A field robot needs 40 covers a year for the service opening in its belly, through which a fitter reaches an agitator motor and a hose. The opening is 190 mm wide and 220 mm long in a flat 4 mm plate, which has M4 threads at 104 mm to each side of the opening's centre, in rows 100 mm behind it, level with it and 100 mm ahead; side walls leave 280 mm of width, and another cover begins 123 mm ahead of the centre. The cover goes on from below, meets mud and stones, and must let out the drip from a seal's weep hole 16 mm behind the centre.

The cover carries only its own weight and knocks from stones, so a flat 3 mm plate of S235 is enough. It is laser-cut, tumbled to break its edges and powder coated.

It measures 226 × 240 mm. The sides overlap the opening by 18 mm, which puts the screws midway across the lap, 9 mm from either edge. The ends overlap by only 10 mm, because the next cover starts 123 mm ahead of the centre; that leaves a gap of 3 mm.

The six holes are 5 mm for M4 screws. The extra play takes up coating and small errors between the two plates, so the cover goes on without forcing. A 7 mm drain sits right under the weep hole, where a leaking seal shows on the ground before it floods the belly.

CAD program (FreeCAD, mm):

```python
"""Belly hatch.

y is forward and z up; the opening's centre is at x = 0, y = -395, and z = 0 is the cover's underside.
"""

import FreeCAD as App
import Part
from FreeCAD import Vector

SHEET_T = 3
HATCH_Y, HATCH, HATCH_LAP, HATCH_SCREW_X, HATCH_SCREW_PITCH = -395, (190, 220), (18, 10), 104, 100
DRAIN_D = 7
STIR_Y = -325
STIR_RING_D = 172
CLEAR = {3: 3.4, 4: 4.5, 5: 5.5, 6: 6.6, 8: 9, 10: 11, 12: 13.5}  # ISO 273 clearance holes


def bore(spots, d):
    return [Part.makeCylinder(d / 2, SHEET_T + 2, Vector(x, y, -1)) for x, y in spots]


HATCH_SCREWS = [(s * HATCH_SCREW_X, HATCH_Y + k * HATCH_SCREW_PITCH) for s in (1, -1) for k in (-1, 0, 1)]

width, length = [size + 2 * lap for size, lap in zip(HATCH, HATCH_LAP)]
hatch = Part.makeBox(width, length, SHEET_T, Vector(-width / 2, HATCH_Y - length / 2, 0))
hatch = hatch.makeFillet(8, [e for e in hatch.Edges if e.BoundBox.ZLength > SHEET_T / 2])
hatch = hatch.cut(bore(HATCH_SCREWS, CLEAR[4] + 0.5))
hatch = hatch.cut(bore([(0, STIR_Y - STIR_RING_D / 2)], DRAIN_D))  # under the agitator's weep hole

result = hatch
Part.show(result)
```
